This is the bottom of a spray tank that holds pesticide mix, 400 kg when full. It lies on a flat steel deck. Take x from the outside of the tank's rear wall and y from the centreline. The walls' outsides are at x = 0 and 922, and y = ±420.

The tank is held down through the deck by six M8 bolts at x = 72, 337 and 602, y = ±432. A sump hangs below, open over x = 312 to 462 and y = ±68; the deck is cut away around it, from x = 290 to 484 and y = ±95. On a 45% slope the bolts share about 1.8 kN. The deck is 924 mm wide. 150 a year.

Pesticide rules out bare or painted steel inside, so the sheet is stainless 304. The deck supports it everywhere except a strip of 22 to 27 mm round the sump, so 2 mm is enough.

It reaches 3 mm past the walls all round, a ledge for an outside weld. Along each side it widens to y = ±445 between x = 42 and 632, forming one long ear that takes three bolts. The 9 mm holes are centred 13 mm from the edge, and the bolt heads clear the ledge. The ears stay inside the deck's width, and each bolt sees only about 0.3 kN on the slope.

The sump's opening is 150 x 136 mm. Everything is one flat laser-cut blank, 928 x 890 mm, so there are no separate feet to make or weld on.

The model, in OpenSCAD:

```openscad
// Tank floor. x = -162 is the outside of the tank's rear wall, z = 0 the floor's top.

$fn = 96;

TANK_X = [-162, 760];
TANK_Y = 420;
TANK_T = 2;
TANK_BOLT_X = [-90, 175, 440];
TANK_BOLT_Y = 432;
SUMP_X = [150, 300];
SUMP_Y = 70;
CLEAR_8 = 9;  // clearance hole
SIDES = [1, -1];  // left, right
eps = 0.01;

y = TANK_Y + 3;
flange = TANK_BOLT_Y + 13;
ear = [TANK_BOLT_X[0] - 30, TANK_BOLT_X[2] + 30];
ear_run = 20;  // length of the slope at each end of an ear
ear_r = 10;

// A rectangle between pairs of coordinates.
module rect(x, y) {
    translate([x[0], y[0]])
        square([x[1] - x[0], y[1] - y[0]]);
}

// The ears on both sides, their outer corners rounded.
module ears() {
    slope = atan2(flange - y, ear_run);
    inset = ear_r * tan(slope / 2);  // from a corner to its arc's centre, along x
    hull() {
        rect([ear[0] - ear_run, ear[1] + ear_run], [-y, y]);
        for (s = SIDES, x = [ear[0] + inset, ear[1] - inset])
            translate([x, s * (flange - ear_r)])
                circle(ear_r);
    }
}

// Through holes for the tank's bolts.
module tank_bolts() {
    for (s = SIDES, x = TANK_BOLT_X)
        translate([x, s * TANK_BOLT_Y])
            circle(d = CLEAR_8);
}

module tank_floor() {
    translate([0, 0, -TANK_T])
        linear_extrude(TANK_T)
            difference() {
                union() {
                    rect([TANK_X[0] - 3, TANK_X[1] + 3], [-y, y]);
                    ears();
                }
                tank_bolts();
                rect(SUMP_X, [TANK_T - SUMP_Y, SUMP_Y - TANK_T]);
            }
}

tank_floor();
```
